A cover is needed over the motor of a sealed 12 V actuator that works in rain and wash-down. Positions are (X, Y) from the screw axis; Z runs forward.

- It closes on a plate at Z 72, outline 57 × 104 with Y from −26 to 78. The plate's face seal lies 1.55 to 2.65 mm inside the outline, and at the corners it passes on the inner side of the screws, 3.65 to 4.75 mm from their centres.
- Four M4 screws come through the plate at (±20.5, 71) and (±20.5, −20) and stand out 8.5 mm. Together they carry 2000 N, and 5 kN in a jam.
- The motor, 42 across, lies on (0, 50) and ends with its terminals at Z 142; two leads pass beside it.
- A fixed tube, 34.55 across up to Z 153 and 35 beyond, leaves through the front on the screw axis.
- A vent with an M6x0.75 thread, 6 long and 10 across flats, must reach the inside.
- Immersion: 0.1 bar. Yearly need: 20,000.

This is a deep box with one sealed exit, so I die-cast it in A380 and machine only the rim, the holes and the tube's gland. Walls start at 2.8 mm at the rim. The outside drafts 0.7° and the core 1.2°, so that both release over nearly 80 mm of depth.

The tube is sealed by an O-ring 34 × 3 in a groove 39.2 across and 4 wide. That leaves 2.33 mm for the 3 mm cord, a squeeze of 22%. The 3.5 mm front wall is too thin for such a groove, so a collar 45 across stands 4 mm proud and keeps 2.8 mm of metal round it.

The M4 holes are cored in the solid corners and tapped 10.5 deep, 2 mm more than the screws reach. The cavity steps in round those corners and still clears the motor. The vent is screwed into the front wall at (0, 34), between the motor's axis and the collar.

The part in build123d (millimetres):

```python
"""Front housing."""

from math import radians, sqrt, tan
from build123d import *

WIDTH, HEIGHT, AXIS_HEIGHT = 57, 104, 26
TOP, MIDDLE = HEIGHT - AXIS_HEIGHT, HEIGHT / 2 - AXIS_HEIGHT
CROWN_R, TOP_R, BOTTOM_R, EDGE_R = 600, 13, 11, 1.5
FRONT_Z = 72
END_Z = 151
DRAFT = 0.7
WALL, FLOOR, CORE_DRAFT, BOSS_DRAFT, STOCK = 2.8, 3.5, 1.2, 3, 0.4
CORNER_X, CORNER_HIGH, CORNER_LOW = 20.5, 71, -20
CORNERS = [(x, y) for y in (CORNER_HIGH, CORNER_LOW) for x in (-CORNER_X, CORNER_X)]
TRACK = dict(reach=2.1, edge=5.5, least=1)  # the seals pass inside the screws
M4_CORE = 3.3
M4_TAP = 10.5
M4_DRILL = 13
COLLAR_D, COLLAR_L, COLLAR_BORE = 45, 4, 35.4  # round the cover tube
GLAND_D, GLAND_W, GLAND_Z = 39.2, 4, 149  # for an O-ring 34 x 3
VENT_AT = (0, 34)
VENT_D = 6
UP = (Align.CENTER, Align.CENTER, Align.MIN)
CUT = Mode.SUBTRACT


def drafted(sketch, z0, z1, angle, end_r=0):
    """A prism from z0 to z1 that narrows by its draft, with its far edge rounded."""
    with BuildPart() as prisms:
        for face in sketch.faces():
            with BuildPart() as prism:
                extrude(face, abs(z1 - z0), dir=(0, 0, 1))
                draft(prism.faces().filter_by(Plane.XY, reverse=True), Plane.XY, angle)
                if end_r:
                    fillet(prism.edges().group_by(Axis.Z)[-1], end_r)
    return Pos(0, 0, z0) * (prisms.part if z1 > z0 else prisms.part.mirror(Plane.XY))


def pegs(d, z0, z1, places=((0, 0),), draft=0, mode=Mode.ADD):
    """Round bosses or holes, d across at z0, that narrow toward z1 by their draft."""
    length = abs(z1 - z0)
    with Locations(*[Location((x, y, z0), (0 if z1 > z0 else 180, 0, 0)) for x, y in places]):
        if draft:
            Cone(d / 2, d / 2 - length * tan(radians(draft)), length, align=UP, mode=mode)
        else:
            Cylinder(d / 2, length, align=UP, mode=mode)


def crowned(inset=0):
    """The housing's section with its bowed sides, corners left sharp."""
    low, high, belly, r = inset - AXIS_HEIGHT, TOP - inset, WIDTH / 2 - inset, CROWN_R - inset
    corner = belly - r + sqrt(r**2 - (HEIGHT / 2 - inset) ** 2)
    with BuildSketch() as section:
        with BuildLine():
            ThreePointArc((corner, low), (belly, MIDDLE), (corner, high))
            Line((corner, high), (-corner, high))
            ThreePointArc((-corner, high), (-belly, MIDDLE), (-corner, low))
            Line((-corner, low), (corner, low))
        make_face()
    return section.sketch


def outline():
    with BuildSketch() as section:
        add(crowned())
        fillet(section.vertices().group_by(Axis.Y)[-1], TOP_R)
        fillet(section.vertices().group_by(Axis.Y)[0], BOTTOM_R)
    return section.sketch


def notched(inset, reach, edge, least):
    """The section less a channel round each corner screw."""
    with BuildSketch() as section:
        add(crowned(inset))
        with Locations(*[(x + (10 if x > 0 else -10), y + (10 if y > 0 else -10)) for x, y in CORNERS]):
            side = 20 + 2 * (reach + inset)
            RectangleRounded(side, side, reach + inset, mode=CUT)
        beyond = [v for v in section.vertices() if abs(v.X) > CORNER_X + 1 or not CORNER_LOW - 1 < v.Y < CORNER_HIGH + 1]
        fillet(beyond, max(edge - inset, least))
    return section.sketch


def front_casting():
    rim = FRONT_Z - STOCK
    with BuildPart() as casting:
        add(drafted(outline(), rim, END_Z, DRAFT, EDGE_R))
        add(drafted(notched(WALL, **TRACK), rim, END_Z - FLOOR, CORE_DRAFT, 0.8), mode=CUT)
        pegs(COLLAR_D, END_Z, END_Z + COLLAR_L, draft=BOSS_DRAFT)
        fillet(casting.edges(Select.LAST).filter_by(GeomType.CIRCLE), 1)
        pegs(COLLAR_BORE - STOCK, END_Z + COLLAR_L, END_Z - FLOOR, draft=BOSS_DRAFT, mode=CUT)
        pegs(M4_CORE - 0.2, rim, rim + 8, CORNERS, 2, CUT)
    return casting.part


with BuildPart() as housing:
    add(front_casting())
    split(bisect_by=Plane.XY.offset(FRONT_Z), keep=Keep.TOP)
    pegs(4, FRONT_Z, FRONT_Z + M4_TAP, CORNERS, mode=CUT)
    pegs(M4_CORE, FRONT_Z, FRONT_Z + M4_DRILL, CORNERS, mode=CUT)
    pegs(COLLAR_BORE, END_Z + COLLAR_L, END_Z - FLOOR, mode=CUT)
    pegs(GLAND_D, GLAND_Z, GLAND_Z + GLAND_W, mode=CUT)
    pegs(VENT_D, END_Z, END_Z - FLOOR, [VENT_AT], mode=CUT)

result = housing.part
```
